The autopilot, radio and power board of a helicopter drone should go in and out as one unit, through an opening above the nose.

- Datum: midway between the two front frame nuts; x toward the tail, y to starboard.
- Frame: two level tubes, 30 mm wide, centred at y = ±150. M5 nuts in their tops at x = 0 and 245.
- Autopilot, 106 x 130 mm, 0.98 kg: centred at (35, -76). Radio, 90 x 130 mm, 0.45 kg: centred at (35, 76). Each has four M4 threads in its base, 70 mm apart in x and 104 mm in y.
- Power board, 130 x 270 mm: centred at x = 195. Six M3 screws at x = 136 and 254, y = -129, 0 and 129. It needs 10 mm of air below.
- Load: 3 g in a landing.
- Make 24 a year.

The tubes are level and all three units have flat bases, so the tray is one flat sheet of 5052-H32, cut by laser with every hole in the same pass. It measures 305 x 330 mm, which covers both tubes to their outer edges.

Two millimetres is enough. With about 50 N at 3 g in the middle of a 300 mm span, the stress is near 20 MPa and the sag about 2 mm, less in practice because the units' cases stiffen the sheet.

Four 5.5 mm holes take the frame screws. They stay clear of the board and of both units' cases, so the loaded tray can be unscrewed from above. The autopilot and radio are screwed from below through eight 4.5 mm holes before the tray goes in. Six 4.2 mm holes take self-clinching standoffs, which hold the board 10 mm up without loose nuts. Two windows of 70 x 80 mm under the board save a little mass.

The part in CadQuery (millimetres):

```python
"""Avionics tray. x is counted from the helicopter's origin: the brief's datum lies at x = -1090. z = 0 is the underside, on the tubes."""

import cadquery as cq

CLEAR = {3: 3.4, 4: 4.5, 5: 5.5, 6: 6.6, 8: 9, 10: 11}  # ISO 273, medium
CLINCH = {3: (4.2, 6.3, 1.5), 5: (6.4, 8.7, 2)}  # self-clinching nuts: hole, body, height
BOX = 30
TRUSS_Y = 150
TRAY_T = 2
AVIONICS_X = (-1120, -815)
AVIONICS_SCREW_X = (-1090, -845)
AUTOPILOT_AT = (-1055, -76)
RADIO_AT = (-1055, 76)
UNIT_SCREWS = (35, 52)
BOARD_X = -895
BOARD_SCREWS = ((-59, 59), (-129, 0, 129))

OUTER_Y = TRUSS_Y + BOX / 2

UNIT_SCREW_AT = [
    (x + i * UNIT_SCREWS[0], y + j * UNIT_SCREWS[1])
    for x, y in (AUTOPILOT_AT, RADIO_AT)
    for i in (-1, 1)
    for j in (-1, 1)
]
BOARD_SCREW_AT = [(BOARD_X + x, y) for x in BOARD_SCREWS[0] for y in BOARD_SCREWS[1]]

window = cq.Sketch().rect(70, 80).vertices().fillet(20)

tray = (
    cq.Workplane("XY", origin=(sum(AVIONICS_X) / 2, 0, 0))
    .rect(AVIONICS_X[1] - AVIONICS_X[0], 2 * OUTER_Y)
    .extrude(TRAY_T)
    .edges("|Z")
    .fillet(8)
    .faces(">Z")
    .workplane(origin=(0, 0, TRAY_T))
    .pushPoints([(x, side * TRUSS_Y) for x in AVIONICS_SCREW_X for side in (-1, 1)])
    .hole(CLEAR[5])
    .pushPoints([(BOARD_X, side * 55) for side in (-1, 1)])
    .placeSketch(window)
    .cutBlind(-TRAY_T)
    .pushPoints(UNIT_SCREW_AT)
    .hole(CLEAR[4])
    .pushPoints(BOARD_SCREW_AT)
    .hole(CLINCH[3][0])
)

result = tray
```
